Please design the pump's main body: it holds the motor, keeps dishwater (5 to 75 °C) off the 230 V winding, and locks into the sump. Datum: shaft axis and flange face, plus toward the sump.

- Sump: bore 48.8, sealed by an O-ring on the front cover; three tabs at 120°, radius 27 to 29.5, inward faces at +3; twist to fit. A tooth reaches in to radius 33.2; one finger must free it.
- Front cover: 20.6 spigot with a 2 mm O-ring; two hooks, left and right, 10 wide, barbs at -5.5, reaching 21.1 from the axis.
- Rotor: 19 diameter, -8.75 to -32.75. Rear bush: 6.2 diameter, flange seated at -37.6, in a 1.5 mm O-ring.
- Core: front face at -11, bore 22.8.
- Rear cover: four loops, two a side, 12 and 29.5 below the axis.
- Plug: two-pole RAST 5, from below, centred 16.6 left. Its tabs stand 5 apart in a block on the left bobbin, 8.2 wide, 34.9 to 37.5 below the axis; the body must hold this block against the plug's force.

Loads: 28 N water thrust, 40 N per plug contact. 500,000 a year.

One moulding does all this. Its can wall is unbroken, so no moving seal has to keep water off the winding. I use 30% glass-filled PP for its stiffness in warm water, in a flame-retardant grade, since it encloses the winding and the plug's contacts.

The rotor can is closed at the back, with a 1.1 mm wall and 0.6° draft. That leaves about 0.5 to 0.7 mm round the rotor and fits inside the core, which four crush ribs centre. The mouth is 23.8 mm across, so the 2 mm O-ring has 1.6 mm of room and is squeezed by 20%.

Each lug has a 1.8 mm roof. Its underside drops from 5.2 to 3.2 mm above the flange, which draws the pump in and leaves 0.2 mm at the tab. Windows behind the lugs let straight steel form those undersides.

The latch is a 1.3 mm arm with an undercut barb, thin enough for a finger. Gussets back the two upper lugs. The plug gets a four-walled pocket with coding ribs.

The model, in build123d:

```python
"""Body."""

import math
from build123d import *

AXIS_HEIGHT = 48
DRAFT, LOW_DRAFT, SHUT_OFF = 0.6, 1, 3  # on deep walls, on low walls, where steel shuts on steel
SLOPE = math.tan(math.radians(DRAFT))
FLANGE_T, FLANGE_R, FLANGE_TOP = 2, 27.6, 28
RIM_R, RIM_T, RIM_H, RIM_END = 31.7, 1.6, 1.5, 15
LUG_R, LUG_LOW, LUG_HIGH, LUG_T, RAMP_L = 27.2, 5, 7, 1.8, 5.5
LUG_START, LUG_PITCH = 5.5, 120
LUGS = [(29, 46), (21.5, 36.5), (29, 46)]  # degrees to the middle of the ramp and to the open end; the lug at the latch is shorter
WINDOW_R, END_WALL, WINDOW_OVER = 25.3, 2.5, 2.5  # the last two in degrees
LATCH_H, LATCH_T, LATCH_ROOT, LATCH_NECK, LATCH_KNEE = 3.8, 1.3, 172.5, 187, 183
LATCH_START = LUG_START + LUG_PITCH + LUGS[1][1]  # at the open end of its lug
LATCH_TIP = [(31.5, 188.5), (31.6, 190), (34.4, 188), (31.8, 205.5), (30.9, 206), (30.4, 203), (31.4, 193.5), (30, 191)]  # radius, angle; the barb's face is one undercut plane, so that it locks
GUSSET_ANGLES, GUSSET_H, GUSSET_T = (6.6, 57, 122, 167), 7, 1.3  # behind the ends of the two upper lugs
DISH_R = 24
DISH_T = 1.3
HOOK_X = 20.3
HOOK_T = 2.2
HOOK_W = 10
HOOK_Z = -5.5
BARB_H = 0.8
SNAP_PLAY = 0.2  # behind every catch
MOUTH_R = 11.9
MOUTH_T = 1.3
MOUTH_Z = 4
MOUTH_TOP = 7.5
BOX_X, BOX_T, PANEL_X, WING_T, WING_TOP = 23, 1.3, 16, 1.4, -20
CHANNEL_Y, CHANNEL_W, CHANNEL_X, CHANNEL_T = -29.5, 9, 21.6, 1.25
CATCHES_Y = (CHANNEL_Y, -12)  # the upper pair, behind the flange
SHROUD_X, SHROUD_TOP, SHROUD_Z, SHROUD_T = -10.3, -32.5, 5, 1.2
BOX_RIM, CATCH_Z, CATCH_W, CATCH_L, CATCH_H = -13, -9, 4, 3, 0.8
POLE_RIB_Y, YOKE_RIB_X, YOKE_RIB_L, CORE_RIB_T, POLE_KEY_T = 6, 6, 5, 1.4, 1.6
CRUSH, CAN_RIB_ANGLES = 0.04, (-50, 0, 130, 180)  # crush ribs on the can stand so far into the core
EJECTOR_MARKS = [(20.5, 21.2, LUG_HIGH, 3), (28.9, 5.9, LUG_LOW, 3), (-27.3, 11, LUG_HIGH, 3), (-2.5, -29.4, LUG_LOW, 3), (12.5, 23.5, 0, 3), (0.5, -38, 0, 5), (-18.5, -43.5, SHROUD_Z, 5)]  # x, y, z, diameter
SHEET = 0.5
SHEETS = 39
STACK_FRONT = -11
LEG_X = 10.25
LEG_W = 9.5
POLE_TOP = 11.5
POLE_R = 11.4
STACK = SHEET * SHEETS
STACK_MID, STACK_BACK = STACK_FRONT - STACK / 2, STACK_FRONT - STACK
COIL_BUILD = 3.7
CHEEK_OVER = 0.3
TUBE_PLAY = 0.1
TUBE_WALL = 1.2
TUBE_W = LEG_W + 2 * (TUBE_PLAY + TUBE_WALL)
CHEEK_X = TUBE_W / 2 + COIL_BUILD + CHEEK_OVER
TAB_PITCH = 5
TAB_Y = -37.5
SHOULDER_H = 1.2
SOCKET_X, SOCKET_W, SOCKET_BACK, SOCKET_TOP = -16.6, 2 * TAB_PITCH + 0.3, -7.3, TAB_Y - SHOULDER_H
CODING_X, CODING_W, CODING_H, BLADE_SLOT = (-3.5, -1.25, 3.5), 1, 1, 1.6  # the gap between the ribs takes the plug's coding rib
BLOCK_W = 8.2
BLOCK_H = 2.6
BLOCK_GRIP = 0.8
BLOCK_PLAY = 0.15
TONGUE_W = 2 * (SOCKET_X + LEG_X + CHEEK_X)
TABS_X = (SOCKET_X - TAB_PITCH / 2, SOCKET_X + TAB_PITCH / 2)
ROTOR_L = 29
WASHER_T = 0.8
FLOAT = 0.7
BUSH_FLANGE_T = 1.2
BUSH_SEAT = 6.5
BOSS_R = 5.6
POCKET_D = 8.6
POCKET_L = 2.1
BUSH_OFFSET = ROTOR_L / 2 + WASHER_T + FLOAT / 2 + BUSH_FLANGE_T
REAR_SEAT = STACK_MID - BUSH_OFFSET
CAN_R, CAN_T, CAN_END_T, TAIL_Z = 10, 1.1, 1.3, -45.5


def polar(r, angle):
    return r * math.cos(math.radians(angle)), r * math.sin(math.radians(angle))


def level(z):
    return Plane.XY.offset(z)


def can_r(z):
    """Inside radius of the drafted rotor can."""
    return CAN_R + (z - STACK_BACK) * SLOPE


def outline(points, plane=Plane.XZ, rounds=()):
    """A face through the points; rounds are (corner number, radius)."""
    with BuildSketch(plane) as face:
        with BuildLine():
            Polyline(points, close=True)
        make_face()
        for corner, radius in rounds:
            fillet(face.vertices().sort_by_distance(points[corner])[0], radius)
    return face.sketch


def patch(x0, x1, y0, y1, z=0):
    x0, x1 = sorted((x0, x1))
    return outline([(x0, y0), (x1, y0), (x1, y1), (x0, y1)], level(z))


def sector(inner, outer, start, end, z=0):
    with BuildSketch(level(z)) as face:
        with BuildLine():
            a, b = CenterArc((0, 0), outer, start, end - start), CenterArc((0, 0), inner, start, end - start)
            Line(a @ 0, b @ 0)
            Line(a @ 1, b @ 1)
        make_face()
    return face.sketch


def box_outline(inset, z, corner=0.6):
    """The D of coil box and rear cover."""
    x = BOX_X - inset
    with BuildSketch(level(z)) as face:
        with BuildLine():
            Polyline((-x, 0), (-x, inset - AXIS_HEIGHT), (x, inset - AXIS_HEIGHT), (x, 0))
            CenterArc((0, 0), x, 0, 180)
        make_face()
        fillet(face.vertices().group_by(Axis.Y)[0], corner)
    return face.sketch


def drawn(face, to, taper=DRAFT, axis=Axis.Z):
    """The face carried along the axis to that coordinate, narrowing by the taper."""
    start = face.face().center()
    run = to - start.dot(axis.direction)
    way = axis.direction * math.copysign(1, run)
    with BuildPart() as solid:
        extrude(face, abs(run), dir=way)
        if taper:
            draft(solid.faces().filter_by(lambda f: abs(f.normal_at().dot(way)) < 0.5), Plane(start, z_dir=way), taper)
    return solid.part


def crush_rib(height, length):
    """A pointed rib along +z, its crest on the axis and facing +x, with a lead-in at its end."""
    with BuildPart() as rib:
        with BuildSketch():
            with Locations((-height, 0)):
                RegularPolygon(height, 4)
        extrude(amount=length)
        extrude(rib.faces().sort_by(Axis.Z)[-1], 2 * height, taper=18)
    return rib.part


def ramped(face, angle, drop, taper):
    """A sector drawn up to a lug's stepped roof, whose ramp lies at the angle, or to drop below it."""
    low, high = LUG_LOW - drop, LUG_HIGH - drop
    roof = [(-25, -5), (25, -5), (25, high), (RAMP_L / 2, high), (-RAMP_L / 2, low), (-25, low)]
    with BuildPart() as solid:
        add(drawn(face, LUG_HIGH + 1, taper))
        extrude(outline(roof, Plane.YZ.rotated((0, 0, angle)), [(3, 2), (4, 2)]), 40, dir=polar(1, angle), mode=Mode.INTERSECT)
    return solid.part


def lug(k):
    start, (ramp, end) = LUG_START + k * LUG_PITCH, LUGS[k]
    with BuildPart() as part:
        with BuildSketch(mode=Mode.PRIVATE) as plan:
            add(sector(LUG_R, RIM_R + 0.1, start, start + end))
            fillet(plan.vertices(), 0.7)
        add(ramped(plan.sketch, start + ramp, 0, LOW_DRAFT))
        roof = part.faces().filter_by(lambda f: f.normal_at().Z > 0.5)
        walls = part.faces().filter_by(lambda f: abs(f.normal_at().Z) < 0.5)
        fillet([e for e in roof.edges() if e in walls.edges()], 0.4)
    return part.part


def lug_window(k):
    """The room for a sump tab under a lug, open to the back."""
    start, (ramp, end) = LUG_START + k * LUG_PITCH, LUGS[k]
    return ramped(sector(WINDOW_R, RIM_R - RIM_T - 0.1, start + END_WALL, start + end + WINDOW_OVER, -FLANGE_T), start + ramp, LUG_T, SHUT_OFF)


def latch_outline():
    start = LATCH_START - 1
    with BuildSketch(level(-FLANGE_T)) as face:
        with BuildLine():
            outer = CenterArc((0, 0), RIM_R, start, LATCH_NECK - start)
            inner = CenterArc((0, 0), RIM_R - LATCH_T, start, LATCH_KNEE - start)
            Polyline(outer @ 1, *[polar(*p) for p in LATCH_TIP], inner @ 1)
            Line(outer @ 0, inner @ 0)
        make_face()
        fillet([face.vertices().sort_by_distance(polar(*p))[0] for p in LATCH_TIP[2:]], 0.3)
    return face.sketch


def channel(side, y=CHANNEL_Y, wall=0, z=CATCH_Z):
    """Plan of a side channel of the coil box, grown by wall."""
    return patch(side * (CHANNEL_X - wall), side * (BOX_X + 2), y - CHANNEL_W / 2 - wall, y + CHANNEL_W / 2 + wall, z)


def block_room():
    """Plan of the room for the left bobbin's tab block, with a groove on either side."""
    rib, groove, neck = BLOCK_W / 2 - BLOCK_GRIP, BLOCK_W / 2 + BLOCK_PLAY, TONGUE_W / 2 + BLOCK_PLAY
    low, high = TAB_Y - BLOCK_PLAY, TAB_Y + BLOCK_H + BLOCK_PLAY
    side = [(rib, SOCKET_TOP - 0.4), (rib, low), (groove, low), (groove, high), (neck, high), (neck, SHROUD_TOP - SHROUD_T)]
    return outline([(SOCKET_X + x, y) for x, y in side] + [(SOCKET_X - x, y) for x, y in side[::-1]], level(-FLANGE_T))


def plug_room(mouth=-AXIS_HEIGHT - 1):
    """The plug's pocket, open downward, with coding ribs along its front."""
    front = SHROUD_Z - SHROUD_T
    with BuildPart() as room:
        with BuildSketch(Plane.XZ.offset(-SOCKET_TOP), mode=Mode.PRIVATE) as plan:
            with Locations((SOCKET_X, (front + SOCKET_BACK) / 2)):
                Rectangle(SOCKET_W - 0.2, front - SOCKET_BACK - 0.2)
            with Locations([(SOCKET_X + x, front) for x in CODING_X]):
                Rectangle(CODING_W + 0.2, 2 * CODING_H, mode=Mode.SUBTRACT)
        add(drawn(plan.sketch, mouth, -DRAFT, Axis.Y))
    return room.part


def pole_ribs(span, t, z):
    """Plans of the ribs between which the laminations' poles lie, in body and rear cover."""
    return [patch(s * (CAN_R - 3), s * BOX_X, y - t / 2, y + t / 2, z) & box_outline(0.8, z) for s in (-1, 1) for y in (-span, span)]


def yoke_ribs(span, t, z):
    return [patch(x - t / 2, x + t / 2, 1 - AXIS_HEIGHT, 1 - AXIS_HEIGHT + YOKE_RIB_L, z) for x in (-span, span)]


back, inside = -FLANGE_T, BOX_X - BOX_T
with BuildPart() as body:
    # coil box: walls, wings, and the walls of the side channels
    with BuildPart():
        add(drawn(box_outline(0, back), BOX_RIM))
        with BuildSketch(level(back), mode=Mode.PRIVATE) as room:
            add(box_outline(BOX_T, 0))
            add([channel(side, y, CHANNEL_T, 0) for side in (-1, 1) for y in CATCHES_Y], mode=Mode.SUBTRACT)
        add(drawn(room.sketch, BOX_RIM, -DRAFT), mode=Mode.SUBTRACT)
        for side in (-1, 1):
            add(drawn(patch(side * (PANEL_X - WING_T), side * (BOX_X - 0.5), 0.5 - AXIS_HEIGHT, WING_TOP, back), back - WING_T, 0))
    # flange with the panel in front of the coils
    with BuildSketch(level(back), mode=Mode.PRIVATE) as flange:
        edge, slot = RIM_R + 0.2, (RIM_R - LATCH_T + 0.2 - FLANGE_R) / 2
        add(sector(inside, edge, LUG_START - 0.2, LATCH_START + 0.2))
        add(sector(inside, RIM_R - LATCH_T / 2, LATCH_START, LATCH_ROOT))  # this web ends inside the latch's arm, so that its root has no notch
        add(sector(inside, edge, 180, 360) & patch(-BOX_X, BOX_X, -edge, 0))
        add(patch(-edge, edge, FLANGE_TOP, edge), mode=Mode.SUBTRACT)
        Circle(FLANGE_R)
        with Locations(polar(FLANGE_R + slot, LATCH_ROOT)):
            Circle(slot, mode=Mode.SUBTRACT)
        add(patch(-PANEL_X, PANEL_X, -AXIS_HEIGHT, 0))
    add(drawn(flange.sketch, 0, LOW_DRAFT))
    fillet(body.edges().group_by(Axis.Z)[-1].filter_by(lambda e: e.center().Y < -RIM_R - 1), 0.6)
    revolve(outline([(0, back), (inside - 0.2, back), (inside - 0.4, 0), (0, 0)]), Axis.Z, mode=Mode.SUBTRACT)
    with BuildSketch():  # low rim between the lugs
        Circle(RIM_R)
        Circle(RIM_R - RIM_T, mode=Mode.SUBTRACT)
        add(patch(0.1 - BOX_X, BOX_X - 0.1, -RIM_R, FLANGE_TOP - 0.1), mode=Mode.INTERSECT)
        add(patch(-RIM_END, RIM_END, 0, RIM_R), mode=Mode.SUBTRACT)
    extrude(amount=RIM_H, taper=LOW_DRAFT)
    add([drawn(latch_outline(), LATCH_H, LOW_DRAFT), *[lug(k) for k in range(3)]])
    add([lug_window(k) for k in range(3)], mode=Mode.SUBTRACT)
    with BuildPart(mode=Mode.PRIVATE) as gusset:
        add(drawn(patch(BOX_X - 0.5, RIM_R - 0.2, -GUSSET_T / 2, GUSSET_T / 2, back), BOX_RIM))
        split(bisect_by=Plane((RIM_R, 0, back - 0.4), z_dir=(GUSSET_H, 0, BOX_X - RIM_R)), keep=Keep.BOTTOM)
    add([gusset.part.rotate(Axis.Z, angle) for angle in GUSSET_ANGLES])
    # raised dish behind the sump seal
    floor, end, ledge, seat, pocket = TAIL_Z + CAN_END_T, REAR_SEAT - CAN_END_T, REAR_SEAT - POCKET_L, BUSH_SEAT / 2, POCKET_D / 2
    revolve(outline([
        (0, TAIL_Z), (seat + CAN_END_T - 0.1, TAIL_Z), (seat + CAN_END_T, ledge - CAN_END_T), (BOSS_R - 0.05, ledge - CAN_END_T), (BOSS_R, end),
        (can_r(end) + CAN_T, end), (can_r(0) + CAN_T, 0), (DISH_R, 0), (DISH_R, DISH_T),
        (MOUTH_R + MOUTH_T + 0.1, DISH_T), (MOUTH_R + MOUTH_T, MOUTH_TOP), (MOUTH_R + 0.4, MOUTH_TOP), (MOUTH_R, MOUTH_TOP - 0.8), (MOUTH_R, MOUTH_Z),
        (can_r(MOUTH_Z), MOUTH_Z), (can_r(REAR_SEAT), REAR_SEAT), (pocket + 0.3, REAR_SEAT), (pocket, REAR_SEAT - 0.5), (pocket, ledge), (seat, ledge), (seat - 0.05, floor), (0, floor)],
        rounds=[(1, 1), (3, 0.5), (4, 0.6), (5, 1), (9, 0.5), (14, 0.4), (15, 0.4)]), Axis.Z)
    # ribs that carry the laminations, keys between the pole tips, and crush ribs that centre the poles
    add([drawn(rib, STACK_FRONT) for rib in pole_ribs(POLE_RIB_Y, CORE_RIB_T, 0) + yoke_ribs(YOKE_RIB_X, CORE_RIB_T, back)])
    gap = LEG_X - LEG_W / 2
    add([drawn(patch(s * gap, s * (gap - POLE_KEY_T), *sorted((t * (CAN_R - 0.4), t * POLE_TOP))), STACK_BACK - 1) for s in (-1, 1) for t in (-1, 1)])
    rib = Location((POLE_R + CRUSH, 0, 0), (180, 0, 0)) * crush_rib(0.6, -STACK_BACK - 2)
    add([rib.rotate(Axis.Z, angle) for angle in CAN_RIB_ANGLES])
    revolve(outline([(0, REAR_SEAT + 1), (can_r(REAR_SEAT + 1), REAR_SEAT + 1), (can_r(1), 1), (0, 1)]), Axis.Z, mode=Mode.SUBTRACT)
    # windows and ledges for the front cover's hooks
    for side in (-1, 1):
        add(drawn(patch(side * HOOK_X, side * BOX_X, -POLE_RIB_Y, POLE_RIB_Y) & box_outline(0.9, 0), HOOK_Z + SNAP_PLAY))
        add(drawn(patch(side * HOOK_X, side * (HOOK_X - HOOK_T - BARB_H - 0.3), -HOOK_W / 2 - 0.15, HOOK_W / 2 + 0.15), DISH_T, 0), mode=Mode.SUBTRACT)
    # plug shroud
    with BuildPart() as shroud:
        corners = [(-BOX_X, -AXIS_HEIGHT), (SHROUD_X, -AXIS_HEIGHT), (SHROUD_X, SHROUD_TOP), (-BOX_X, SHROUD_TOP)]
        add(drawn(outline(corners, level(back), [(k, 0.6) for k in range(4)]), SHROUD_Z))
        fillet(shroud.edges().group_by(Axis.Z)[-1], 0.4)
    # socket: the blades come in through slots in its back wall, under whose ends the plug's noses latch
    add(drawn(patch(0.5 - BOX_X, SHROUD_X + 0.1, 0.5 - AXIS_HEIGHT, SOCKET_TOP - 0.8, back), SOCKET_BACK - SHROUD_T))
    add([plug_room(), drawn(block_room(), SHROUD_Z - SHROUD_T), drawn(block_room(), BOX_RIM, -DRAFT)], mode=Mode.SUBTRACT)
    for x in TABS_X:
        add(drawn(patch(x - BLADE_SLOT / 2, x + BLADE_SLOT / 2, BOX_T - AXIS_HEIGHT, SOCKET_TOP, back), BOX_RIM, -DRAFT), mode=Mode.SUBTRACT)
    # side channels
    wedge = [(CHANNEL_X - 0.3, CATCH_Z), (CHANNEL_X + CATCH_H, CATCH_Z), (CHANNEL_X + CATCH_H, CATCH_Z - 0.5), (CHANNEL_X - 0.3, CATCH_Z - CATCH_L)]
    for side in (-1, 1):
        add([drawn(channel(side), z, -DRAFT) for z in (SHROUD_Z + 1, BOX_RIM)], mode=Mode.SUBTRACT)
        add(drawn(channel(side, CATCHES_Y[1], z=back), BOX_RIM, -DRAFT), mode=Mode.SUBTRACT)
        for y in CATCHES_Y:
            extrude(outline([(side * x, z) for x, z in wedge], Plane.XZ.offset(-y)), CATCH_W / 2, both=True)
    # marks of the ejector pins
    for x, y, z, d in EJECTOR_MARKS:
        with Locations((x, y, z)):
            Cylinder(d / 2, 0.2, mode=Mode.SUBTRACT)

result = body.part
```
